In a floor scrubber, a roller brush throws wet grit backward. This part leads the grit up into a hopper. Sizes are from the roller's axis, rearward and up.

- Roller: 84 mm across, 900 rpm. Nothing may touch it.
- The part spans two steel side plates with inner faces 374 mm apart, and is joined to both. One plate, 3 mm thick, has an opening through which the roller comes out, with a door on its outer face. Below the axis this opening reaches 42.5 mm behind it, but the door at most 40 mm; the hopper has its own door, which begins at 42 mm.
- Its upper edge lies at the hopper's lip, 52.5 mm behind and 6 mm above the axis. From there it runs down and forward, 20° off upright.
- A bought rubber lip pushes onto the lower edge. It grips 2 mm sheet, 8 mm deep.
- No steel lower than 27 mm below the axis.
- Alkaline water and sand, all day.
- 500 a year.

The grit needs a smooth, closed slope from the floor side up to the hopper, and the lip wants a straight 2 mm edge. A flat strip does both. It is laser cut from 2 mm stainless 304, which stands the alkaline water and welds to the side plates, and it needs no bend.

The length is the full 374 mm between the plates, so nothing slips past the ends above the rubber lip. Beside the lip, the lowest 8 mm of the face toward the roller ends at the opening in one plate. There is nothing to weld to there, and beside it lies the slot between the two doors, 2 mm wide and wider at their rounded lower corners, where a little grit can pass and fall out. The width is 32 mm. At 20° that covers 32 × cos 20° = 30 mm of height, from 6 mm above the axis to 24 mm below it, which keeps 3 mm from the lowest level allowed for steel.

In this position the face toward the roller passes it with about 3 mm and is 9 mm away at the top. Above the rubber lip the gap opens in the direction the grit travels, so pieces that enter it do not wedge. There are no holes or slots where hair and fibres could catch.

The part in OpenSCAD (millimetres):

```openscad
// Deck ramp. It lies close behind the roller and opens away from it: what the roller throws low slides up it into the hopper's mouth.
//
// Drawn flat: x runs along the strip from its middle, y from the upper edge down the slope, and z = 0 is the face away from the roller.
// The upper edge of that face lies 52.5 behind and 6 above the roller's axis.

$fn = 96;

// the two sheet gauges
STEEL = 3;
THIN = 2;
// lower x of each side plate
DRIVE_X = -180;
DOOR_X = 197;
RAMP_W = 32;

HOOD_L = DOOR_X - DRIVE_X - STEEL;

translate([-HOOD_L / 2, 0, -THIN])
    cube([HOOD_L, RAMP_W, THIN]);
```
